A gear is wanted that raises and lowers a hatch panel by a plastic rack of module 2 and 20° pressure angle, and that slips when a hand is in the way. Distances count along the motor shaft from the motor's face: the rack lies from 15.5 to 25.5 mm with its pitch line 18 mm from the shaft's axis, and the panel's face passes right across at 25.5 mm. The gear turns on a 12 mm barrel, clamped with 450 N between a 24 mm bronze washer, whose face is at 15.5 mm, and a stack of plate, spring and nut that is 25 mm across and 5.75 mm thick. It slips at 0.9 N m, 50 N at the rack, in a damp place washed with water; 200 a year.

The pitch line at 18 mm and module 2 fix 18 teeth, just enough for a standard 20° hob to cut without undercutting them.

The difficulty is length. Gear and clamping stack must both end before the panel at 25.5 mm. The blank is therefore 9.5 mm wide with a recess 26 mm across in its front, which leaves a web of 3.5 mm. The stack sits inside and ends at 24.75 mm. The root circle is 31 mm, so 2.5 mm of rim remains round the recess.

Stainless 303 turns and hobs well, resists the wash water and gives the bronze a hard face to slip on. At 50 N the teeth are hardly loaded. They are cut 0.2 mm thin for backlash. The bore is 12.1 mm, so the gear turns freely on the barrel when it slips.

CAD program (CadQuery, mm):

```python
"""Pinion."""

import math
import cadquery as cq

SIDES = (-1, 1)


def polar(radius, angle):
    return radius * math.cos(math.radians(angle)), radius * math.sin(math.radians(angle))


HATCH_Y = 87.5
GUIDE = 12
PANEL_T = 8
PANEL_Y = HATCH_Y - GUIDE / 2
MODULE = 2
PINION_TEETH = 18
BACKLASH = 0.2
RACK_WIDE = 10
PINION_R, RACK_Y = MODULE * PINION_TEETH / 2, PANEL_Y - PANEL_T / 2 - RACK_WIDE
BRACKET_Y = 52
PINION_FACE = (RACK_Y - BRACKET_Y, RACK_Y - BRACKET_Y + RACK_WIDE - 0.5)
CLUTCH_BARREL = 12
PINION_WEB = PINION_FACE[0] + 3.5
PINION_RECESS = 26


def make_pinion():
    base, root, tip = PINION_R * math.cos(math.radians(20)), PINION_R - 1.25 * MODULE, PINION_R + MODULE

    def half_tooth(radius):
        angles = [math.acos(base / r) for r in (PINION_R, radius)]
        return math.degrees((math.pi * MODULE / 4 - BACKLASH / 2) / PINION_R + math.tan(angles[0]) - angles[0] - math.tan(angles[1]) + angles[1])

    step = 360 / PINION_TEETH
    foot = half_tooth(base) + 0.8
    profile = cq.Workplane("XY", origin=(0, 0, PINION_FACE[0])).moveTo(*polar(root, -foot))
    for middle in (k * step for k in range(PINION_TEETH)):
        rise, fall = ([polar(r, middle + side * half_tooth(r)) for r in (base, PINION_R + 0.2 * MODULE, tip)] for side in SIDES)
        profile = (
            profile.lineTo(*rise[0])
            .threePointArc(rise[1], rise[2])
            .threePointArc(polar(tip, middle), fall[2])
            .threePointArc(fall[1], fall[0])
            .lineTo(*polar(root, middle + foot))
            .threePointArc(polar(root, middle + step / 2), polar(root, middle + step - foot))
        )
    return (
        profile.close()
        .extrude(PINION_FACE[1] - PINION_FACE[0])
        .faces(">Z")
        .workplane(origin=(0, 0, 0))
        .cboreHole(CLUTCH_BARREL + 0.1, PINION_RECESS, PINION_FACE[1] - PINION_WEB)
    )


result = make_pinion()
```
